Each side of a drone hangs on one aluminium tube. This part joins the tube to the body.

- Datum: the point where the tube's axis meets the body's side plate. The axis rises 10.5° from square to the plate.
- Tube: 8 mm outside, 7 inside, ending 3.2 mm out along the axis. A slit across its end, 1.6 wide and 7 deep, opens fore and aft.
- Plate: 0.6 mm thick, with a 10 mm hole at the datum, 2.1 mm holes 14 fore and aft, and 1.7 mm screws, 5 long, at 9.5 fore and aft, 5.6 above and below. They need 3 mm of thread behind the plate.
- Six wires, 1.2 mm each, pass through and must not touch cut metal.
- Load: 25 N upward, 81 mm out from the plate and 92 mm fore or aft.
- Room: 36 mm along the body, 24 high from 11.4 below the datum, 25 out. A side guard crosses it 6.1 mm out from the plate, between 4.7 and 15.6 mm aft; level with the datum it begins 9.6 aft.
- No play, and the tube's angle set without measuring. 100,000 a year.

The load bends the sleeve's root with about 2,000 N mm and twists it with 2,300. An ABS sleeve 11.1 mm outside and 8.2 inside sees some 30 MPa there, too near the limit of ABS, so a 3.2 mm gusset runs from it to each screw boss. The corners still need a drop test.

The tube enters 14.8 mm deep, on four lands at 8.1 mm, and epoxy fills the drafted bore. Two keys in the slit set its angle. The bond has 370 mm² and takes the twist at about 1.5 MPa.

The flange is 32 × 21.9 × 1.8 mm. Screw seats lie 1.2 mm above the plate, which leaves 3.2 mm of thread behind it. A spigot lines the plate's hole for the wires, and two pegs hold the part square.

Everything is drawn along the tube's axis, so the screw holes are cored 10.5° askew and widened to 2.2 mm, and the pegs taper enough to release.

The model, in CadQuery:

```python
"""Arm socket."""

import cadquery as cq
from math import cos, hypot, radians, tan

SPAN = 92  # centre to each rotor axis, along and across
TILT = 10.5  # rise of the tube
DRAFT = 1
FINE_DRAFT = 0.6
GAP = 0.1
TUBE_D, TUBE_L = 8, 74  # outside diameter and length
TUBE_WALL = 0.5
BORE_D, SLEEVE_D, LEAD_IN = 8.2, 10.6, 0.3
LANDS_D, LAND_W = 8.1, 0.8  # four straight lands centre the tube in each drafted bore, and epoxy fills the rest
PASSAGE_D, PASSAGE_FLARE = 6.6, 10  # narrower than the tubes' bore, so that the leads touch no cut edge
SLIT_W = 1.6
SLIT_L = 7
TEE_SHOULDER = 5.5
PLATE_Y = 10.7
PLATE_T = 0.6
SOCKET_L = 18
SOCKET_SHOULDER = (SPAN - PLATE_Y) / cos(radians(TILT)) - TEE_SHOULDER - TUBE_L
FLANGE_L, FLANGE_H, FLANGE_T = 32, 21.5, 1.8
GUSSET_T, GUSSET_H = 3.2, 8
SOCKET_SCREWS = [(x, z) for x in (-9.5, 9.5) for z in (-5.6, 5.6)]
SOCKET_BOSS_D, SOCKET_BOSS_H, SOCKET_SEAT = 6.2, 4, 1.2
SOCKET_PEG_X, SOCKET_PEG_D, SOCKET_PEG_L = 14, 2, 1.4  # with the spigot, two pegs set the socket square on the side plate
SLANT_HOLE_D, SLANT_SINK_D = 2.2, 3.8  # holes that are cored at a slant to their screw
ROOT_HOLE_D = 10  # the socket's spigot lines it
FAR = 200


def cone(at, way, d, length, draft=DRAFT):
    """A boss or core pin that is d across at its foot and narrows along way."""
    foot, head = d / 2, d / 2 - length * tan(radians(draft))
    at, way = cq.Vector(at), cq.Vector(way)
    solid = cq.Solid.makeCone(foot, head, length, at, way) if draft else cq.Solid.makeCylinder(foot, length, at, way)
    return cq.Workplane(obj=solid)


def tube_seat(length):
    """The bore for a tube: it opens from its shoulder toward a chamfered mouth. Two keys stand at the shoulder."""
    mouth = BORE_D / 2 + (length - LEAD_IN) * tan(radians(0.5))
    half, top, land = SLIT_W / 2 - 0.07, SLIT_L - 0.8, LANDS_D / 2
    bore = (
        cq.Workplane("XZ")
        .polyline([(0, 0), (BORE_D / 2, 0), (mouth, length - LEAD_IN), (mouth + LEAD_IN / 2, length), (0, length)])
        .close()
        .revolve(360, (0, 0, 0), (0, 1, 0))
    )
    rib = (
        cq.Workplane("XZ")
        .polyline([(land, 0), (land + 1, 0), (land + 1, length - 1), (land + 0.5, length - 1), (land, length - 2.5)])
        .close()
        .extrude(LAND_W / 2, both=True)
    )
    for turn in range(45, 360, 90):
        bore = bore.cut(rib.rotate((0, 0, 0), (0, 0, 1), turn))
    side = [(half + GAP / 2, 0), (half, top - 1), (half - LEAD_IN, top)]
    key = (
        cq.Workplane("YZ")
        .workplane(offset=TUBE_D / 2 - TUBE_WALL)
        .polyline([*side, *[(-y, z) for y, z in reversed(side)]])
        .close()
        .extrude(1)
    )
    for turn in (0, 180):
        bore = bore.cut(key.rotate((0, 0, 0), (0, 0, 1), turn))
    return bore


PLATE_FACE = cq.Plane.XY().rotated((TILT, 0, 0))  # the side plate, seen from the socket, whose z is the tube's axis and whose y points up


def socket_slab(low, high):
    return cq.Workplane(PLATE_FACE).workplane(offset=low).box(FAR, FAR, high - low, centered=(True, True, False))


socket = cq.Workplane("XY").box(FLANGE_L, FLANGE_H, 10).edges("|Z").fillet(1).intersect(socket_slab(0, FLANGE_T))
socket = socket.union(cone((0, 0, SOCKET_L), (0, 0, -1), SLEEVE_D, SOCKET_L + 3, -DRAFT).intersect(socket_slab(0, FAR)))
for x, d, length in (
    (0, ROOT_HOLE_D - GAP, PLATE_T + GAP),
    (-SOCKET_PEG_X, SOCKET_PEG_D, SOCKET_PEG_L),
    (SOCKET_PEG_X, SOCKET_PEG_D, SOCKET_PEG_L),
):
    socket = socket.union(cone((x, 0, 0), PLATE_FACE.zDir * -1, d, length, TILT + DRAFT))
for x, z in SOCKET_SCREWS:
    seat = PLATE_FACE.toWorldCoords((x, z, SOCKET_SEAT))
    boss = cone(seat - cq.Vector(0, 0, 3), (0, 0, 1), SOCKET_BOSS_D, 8, 2)
    socket = socket.union(boss.intersect(socket_slab(0, SOCKET_BOSS_H)))
    along = (seat.x, seat.y, 0)
    reach = hypot(seat.x, seat.y) - SOCKET_BOSS_D / 2 + 1
    gusset = (
        cq.Workplane(cq.Plane((0, 0, 0), along, (seat.y, -seat.x, 0)))
        .polyline([(4.5, -3), (reach, -3), (reach - 0.2, seat.z + 2.6), (4.5, GUSSET_H)])
        .close()
        .extrude(GUSSET_T, both=True)
    )
    thickness = (
        cq.Workplane(cq.Plane((0, 0, -3), along, (0, 0, 1)))
        .moveTo(FLANGE_L / 2, 0)
        .rect(FLANGE_L, GUSSET_T)
        .extrude(GUSSET_H + 4, taper=FINE_DRAFT)
    )
    socket = socket.union(gusset.intersect(thickness).intersect(socket_slab(0, FAR)))
    sink = cone(seat - cq.Vector(0, 0, 1), (0, 0, 1), SLANT_SINK_D, GUSSET_H, -DRAFT)
    socket = socket.cut(sink.intersect(socket_slab(SOCKET_SEAT, FAR)))
    middle = PLATE_FACE.toWorldCoords((x, z, SOCKET_SEAT / 2))
    socket = socket.cut(cone(middle - cq.Vector(0, 0, 2), (0, 0, 1), SLANT_HOLE_D, 4, 0))
socket = socket.cut(tube_seat(SOCKET_L - SOCKET_SHOULDER).translate((0, 0, SOCKET_SHOULDER)))
socket = socket.cut(cone((0, 0, SOCKET_SHOULDER), (0, 0, -1), PASSAGE_D, 6, -PASSAGE_FLARE))

result = socket
```
